On the plate stage of a microplate reader, a lead screw 8 mm in diameter and 393 mm long is held by its motor at the rear only. Design the support for its front end. The same part stops the guide block at the end of its way out.

Datum: the rail's centre line on the beam's top face, at the beam's front end; x right, z up. The beam is 28.6 mm wide and 6.35 mm thick. The screw's axis is at x -32, z 7, and its plain end reaches 5.9 mm past the beam. It runs in a bought bush, 10 mm outside and 6 mm long. The guide block covers x ±13.5, z 3 to 13, and may press forward with 10 N.

The chamber's front wall is 9.3 mm ahead of the beam, the floor 19 mm below its top. As the beam moves sideways, a fixed fin sweeps over everything right of x -4, at z 15. 400 a year.

Held at one end only, the screw would droop at least 0.3 mm by its own weight and whip as it turns. A pressed-in bush carries the free end.

Plate of 6.35 mm holds the whole 6 mm bush, and with its screw heads it stays 1.3 mm off the front wall. Round the bush the plate rises to z 17, which leaves 5 mm of metal above the bore. To the right it drops to z 12. There it still catches the guide block over 9 mm of height, and passes 3 mm under the fin. At full height it would hit the fin.

Two M3 screws enter the beam's end at half its thickness. A push of 10 N at z 7.5 tips the plate about the beam's lower edge: 10 x 13.9 / 3.2 is 44 N, or 22 N a screw, which is little for M3.

The outline is laser-cut from 6061, the bore is reamed to 9.98 mm, and the part is tumbled.

Without holes the plate could neither take the bush nor be screwed on. So the 9.98 mm bore goes right through at x -32, z 7, and two 3.4 mm holes take the screws at x -9 and 9, z -3.2.

The part in build123d (millimetres):

```python
"""Screw steady. It bears the free end of the long screw; its low side passes under the fixed fin.

Drawn flat from the brief's datum: x is the same, y here is the brief's z, and z here runs forward from the beam's end.
"""

from build123d import *

PLATE = 6.35
SCREW_X = -32
SCREW_Z = 7
CUT = Mode.SUBTRACT
# All go in from the front face: two clearance holes for M3, and the bush's bore, reamed right through
HOLES = {"Screw steady": [
    *({"at": (x, -PLATE / 2, PLATE), "along": (0, 0, -1), "d": 3.4, "depth": PLATE} for x in (-9, 9)),
    {"at": (SCREW_X, SCREW_Z, PLATE), "along": (0, 0, -1), "d": 9.7, "depth": 8, "ream": 9.98},
]}


def cut_holes(piece):
    """Cuts the noted holes into the part that is being built."""
    drills = []
    for h in HOLES[piece]:
        plane = Plane(h["at"], z_dir=h["along"])
        drills.append(Solid.make_cylinder(h.get("ream", h["d"]) / 2, h["depth"], plane))
        if "tap" in h:
            drills.append(Solid.make_cylinder(h["tap"] / 2, h["tap_depth"], plane))
    add(drills, mode=CUT)


def rect(x0, x1, y0, y1, r=0, mode=Mode.ADD):
    with Locations(((x0 + x1) / 2, (y0 + y1) / 2)):
        RectangleRounded(x1 - x0, y1 - y0, r, mode=mode) if r else Rectangle(x1 - x0, y1 - y0, mode=mode)


with BuildPart() as part:
    with BuildSketch():
        rect(SCREW_X - 10, SCREW_X + 10, -11, SCREW_Z + 10, 3)
        rect(SCREW_X, 14, -11, 12, 3)
    extrude(amount=PLATE)
    cut_holes("Screw steady")

result = part.part
```
